The power lead of a servo motor enters at the side of the frame. This housing covers the opening, leads the cable out toward the front and takes any pull on it. 100,000 a year.

Datum: the frame's flat seat, 33 mm wide; x rearward from the outlet's centre.
- M2 threads at (−5.5, ±13) and (7.5, ±13), screws tightened to 150 N.
- A rubber pad, 2 mm thick when free, lies on the seat and should be squeezed to 1.6 mm.
- Three wires rise at x = −1.9, y = −4.5, 0 and 4.5.
- An earth screw at (1, 9.5) stands 3.7 mm high.
- Lead: 7 mm across. Its rubber bush is 9.55 mm across when free, for a 9 mm seat 5.5 mm long.
- Behind the bush the lead carries a metal flange 10.2 mm across.
- Pull on the lead: 100 N forward.
- Stay within 21 mm of the seat. IP65, about 100 °C.

The outlet is a box with a spout, moulded in glass-filled PBT for stiffness when warm.

The body is 21 x 32 mm and 8.6 mm high, with end walls and a roof of 2 mm. Four feet reach 1.6 mm below it at the screws and stand on metal, so they set the pad's squeeze and carry the clamping force.

The lead's axis is 7.2 mm above the seat. A ridge 15 mm wide rises over it to 15.8 mm above the seat, giving the 10.2 mm flange room, and falls to the body's roof at the rear, where only loose wires lie. A side bay 5.8 mm wide clears the earth screw.

The spout has a 9 mm bore, so the flange cannot follow the lead out. A 100 N pull tips the outlet with 100 x 7.2 = 720 N mm. Over the 18 mm from its front edge to the rear screws that is 40 N for the pair, against 300 N of preload. A gusset ties spout and ridge together.

The model, in CadQuery:

```python
"""Power outlet. z = 0 is the body's underside, 1.6 above the frame's seat; x and y are as in the brief."""

import math
import cadquery as cq

FLANGE = 60
DRAFT = 0.6  # degrees, on the pins that core the screw holes
EDGE_BREAK = 0.3
CLEARANCE = {2: 2.4, 2.5: 2.9, 3: 3.4}
OUTLET_SCREW_D = 2
NOTCH_R = 3.2
INSIDE_R = 0.6  # in the mouldings' corners
MOULD_DRAFT = 1
OUTLET_L = 21
OUTLET_W = 32
OUTLET_H = 8.6
OUTLET_R = 2
OUTLET_EDGE_R = 0.6
OUTLET_WALL = 2
OUTLET_FRONT_SCREW_X = -5.5
OUTLET_REAR_SCREW_X = 7.5
OUTLET_SCREW_Y = 13
OUTLET_REAR_SEAT = 6.6
RIDGE_W = 15
RIDGE = [(-10.3, 14.2), (-6, 14), (9.5, 8.3)]  # its crest, as x and z
RIDGE_ROOM_W = 11.6
OUTLET_ROOM_W = 18.4
OUTLET_FOOT_R = 2  # round each screw: the feet stand on the frame and limit the seal's squeeze
SPOUT_W = 11.2
SPOUT_L = 3.5
GUSSET_W = 6
GUSSET_FOOT = 10
POWER_LEAD_H = 5.6
POWER_BUSH_D = 9
POWER_BUSH_L = 5.5
EARTH_X = 1  # earth screw
EARTH_BAY_W = 5.8
SEAL_GAP = 1.6  # as squeezed, by 20 %


def tan(degrees):
    return math.tan(math.radians(degrees))


OUTLET_SCREWS = [(x, side * OUTLET_SCREW_Y) for x in (OUTLET_FRONT_SCREW_X, OUTLET_REAR_SCREW_X) for side in (1, -1)]


def cored_hole(d, length):
    """A moulded hole that rises from z = 0 and widens with its pin's draft."""
    return cq.Solid.makeCone(d / 2, d / 2 + length * tan(DRAFT), length)


def corner_notches(centres, radius=NOTCH_R):
    """Room round screws that stand in corners, open to the outside."""
    shift = 2 * NOTCH_R - radius
    return (
        cq.Sketch()
        .push([(x + math.copysign(shift, x), y + math.copysign(shift, y)) for x, y in centres])
        .rect(4 * NOTCH_R, 4 * NOTCH_R)
        .reset()
        .vertices()
        .fillet(radius)
    )


def ridge(width, drop):
    """The raised middle of the power outlet; drop gives its inside."""
    (front, high), *rest = [(RIDGE[0][0] + drop, RIDGE[0][1] - drop), (RIDGE[1][0], RIDGE[1][1] - drop), (RIDGE[2][0] - drop, RIDGE[2][1] - drop / 2)]
    foot = OUTLET_H - 2 * drop - 1
    side = [(front - (high - foot) * tan(MOULD_DRAFT), foot), (rest[-1][0], foot), *reversed(rest), (front, high)]
    top = width / 2 - high * tan(2 * MOULD_DRAFT)
    section = [(-width / 2, foot), (width / 2, foot), (top, foot + high), (-top, foot + high)]
    return (
        cq.Workplane("XZ").polyline(side).close().extrude(width / 2, both=True)
        .intersect(cq.Workplane("YZ").polyline(section).close().extrude(FLANGE, both=True))
    )


SPOUT_END = -OUTLET_L / 2 - SPOUT_L

plan = cq.Sketch().rect(OUTLET_L, OUTLET_W).vertices().fillet(OUTLET_R)
body = (
    cq.Workplane("XY")
    .placeSketch(plan)
    .extrude(OUTLET_H, taper=MOULD_DRAFT)
    .faces(">Z")
    .edges()
    .fillet(OUTLET_EDGE_R)
)

feet = (
    cq.Workplane("XY")
    .placeSketch(plan)
    .extrude(-SEAL_GAP)
    .intersect(cq.Workplane("XY").placeSketch(corner_notches(OUTLET_SCREWS, OUTLET_FOOT_R)).extrude(-SEAL_GAP))
)

lean = POWER_LEAD_H * tan(MOULD_DRAFT)
spout = (
    cq.Workplane("YZ", origin=(SPOUT_END, 0, 0))
    .moveTo(-SPOUT_W / 2 - lean, 0)
    .lineTo(SPOUT_W / 2 + lean, 0)
    .lineTo(SPOUT_W / 2, POWER_LEAD_H)
    .threePointArc((0, POWER_LEAD_H + SPOUT_W / 2), (-SPOUT_W / 2, POWER_LEAD_H))
    .close()
    .extrude(SPOUT_L + 1)
)

front, top = RIDGE[0][0], RIDGE[0][1] - EDGE_BREAK
gusset = (
    cq.Workplane("XZ")
    .polyline([(SPOUT_END + EDGE_BREAK, GUSSET_FOOT), (front + OUTLET_WALL / 2, GUSSET_FOOT), (front + OUTLET_WALL / 2, top), (front, top)])
    .close()
    .extrude(GUSSET_W / 2, both=True)
)

rear_notches = (
    cq.Workplane("XY", origin=(0, 0, OUTLET_REAR_SEAT))
    .placeSketch(corner_notches(OUTLET_SCREWS[2:]))
    .extrude(OUTLET_H, taper=-MOULD_DRAFT)
)

# for the wires and the earth screw
room_x, room_y = OUTLET_L / 2 - OUTLET_WALL, OUTLET_ROOM_W / 2
bay_left, bay_right = EARTH_X - EARTH_BAY_W / 2, EARTH_X + EARTH_BAY_W / 2
bay_y = OUTLET_W / 2 - OUTLET_WALL
room_plan = (
    cq.Sketch()
    .polygon([
        (room_x, -room_y),
        (room_x, room_y),
        (bay_right, room_y),
        (bay_right, bay_y),
        (bay_left, bay_y),
        (bay_left, room_y),
        (-room_x, room_y),
        (-room_x, -room_y),
        (bay_left, -room_y),
        (bay_left, -bay_y),
        (bay_right, -bay_y),
        (bay_right, -room_y),
        (room_x, -room_y),
    ])
    .vertices(cq.selectors.BoxSelector((bay_left - 0.5, -room_y - 0.5, -1), (bay_right + 0.5, room_y + 0.5, 1)))
    .fillet(INSIDE_R / 3)
    .reset()
    .vertices("<X or >X or <Y or >Y")
    .fillet(OUTLET_R)
)
room = (
    cq.Workplane("XY")
    .placeSketch(room_plan)
    .extrude(OUTLET_H - OUTLET_WALL, taper=MOULD_DRAFT)
    .faces(">Z")
    .edges()
    .fillet(INSIDE_R)
)

screw_holes = (
    cq.Workplane("XY", origin=(0, 0, -SEAL_GAP))
    .pushPoints(OUTLET_SCREWS)
    .eachpoint(lambda loc: cored_hole(CLEARANCE[OUTLET_SCREW_D], SEAL_GAP + OUTLET_H).moved(loc), useLocalCoordinates=True)
)

bush = (
    cq.Workplane("YZ", origin=(SPOUT_END, 0, 0))
    .center(0, POWER_LEAD_H)
    .circle(POWER_BUSH_D / 2)
    .extrude(POWER_BUSH_L + 1)
)

result = (
    body.union(ridge(RIDGE_W, 0))
    .union(feet)
    .union(spout)
    .union(gusset)
    .cut(rear_notches)
    .cut(room)
    .cut(ridge(RIDGE_ROOM_W, OUTLET_WALL))
    .cut(screw_holes)
    .cut(bush)
)
```
